Design the closure for the ends of a welded helium vessel; one design serves top and bottom. Measure from the open rim.

- Tube: steel, 152.4 ±0.25 mm outside. It enters the closure by 18 mm and is joined to it permanently and gas-tight.
- Port: a boss with a 25 js7 spigot and a 27 mm shoulder is brazed in radially. It must clear the tube's end.
- Pressure: 27.5 bar gauge, with no yielding at 1.1 times that.
- At the top, a coil spring 64 mm across presses centrally on the inside with 330 N.
- At the bottom, a sheet collar of about 68 mm radius carries the vessel from below.
- Outside diameter at most 168 mm, to leave floor screws reachable. Depth at most 85 mm.
- Inside: clean helium with traces of oil.
- 6,000 are needed a year.

A domed shape carries the pressure mostly in tension and leaves a gas space beside the port. At 6,000 a year drawing tools pay, so the cap is deep drawn from 4 mm P355 and its skirt ironed to size.

The bore is 152.8 mm, +0.4/0, which clears the largest tube by 0.15 mm. The outside is 160.8 mm and the depth 75 mm. Hoop stress in the skirt is 2.75 × 156.8 / (2 × 4) = 54 MPa. The crown has a 180 mm radius. The knuckle's is 20 mm outside and 16 mm inside, four times the thickness, which draws without tearing. It is the most stressed zone, so a proof test must confirm it.

The 25 H7 port is centred 32.5 mm from the rim. That leaves 2 mm between the hole and the tube's end. The price is that the hole's other edge runs 1.8 mm into the knuckle. It is pierced and reamed after drawing, so that it stays round for brazing.

The model, in build123d:

```python
"""End cap."""

from math import sqrt
from build123d import *

INCH = 25.4
SHELL_D = 6 * INCH
CAP_T = 4
SLIP = 0.4  # at the least bore of the cap's sized skirt, which goes over the tube as bought
CAP_D, CAP_H, CROWN_R, KNUCKLE_R = SHELL_D + SLIP + 2 * CAP_T, 75, 180, 20
PORT_H = 42.5  # from the cap's crown
KNUCKLE_X = CAP_D / 2 - KNUCKLE_R
DOME_H = CROWN_R - sqrt((CROWN_R - KNUCKLE_R) ** 2 - KNUCKLE_X**2)
PORT_D = 25


def dome(inset, height):
    """Solid torispherical head with its skirt, crown down, inset from the cap's outside."""
    crown, knuckle = Vector(0, CROWN_R), Vector(KNUCKLE_X, DOME_H)
    blend = crown + (knuckle - crown).normalized() * (CROWN_R - inset)
    r = CAP_D / 2 - inset
    with BuildPart() as part:
        with BuildSketch(Plane.XZ):
            with BuildLine():
                RadiusArc((0, inset), blend, inset - CROWN_R)
                RadiusArc(blend, (r, DOME_H), inset - KNUCKLE_R)
                Polyline((r, DOME_H), (r, height), (0, height), (0, inset))
            make_face()
        revolve(axis=Axis.Z)
    return part.part


with BuildPart() as cap:
    add(dome(0, CAP_H))
    add(dome(CAP_T, CAP_H), mode=Mode.SUBTRACT)
    with BuildSketch(Plane.YZ), Locations((0, PORT_H)):
        Circle(PORT_D / 2)
    extrude(amount=CAP_D, mode=Mode.SUBTRACT)

result = cap.part
```
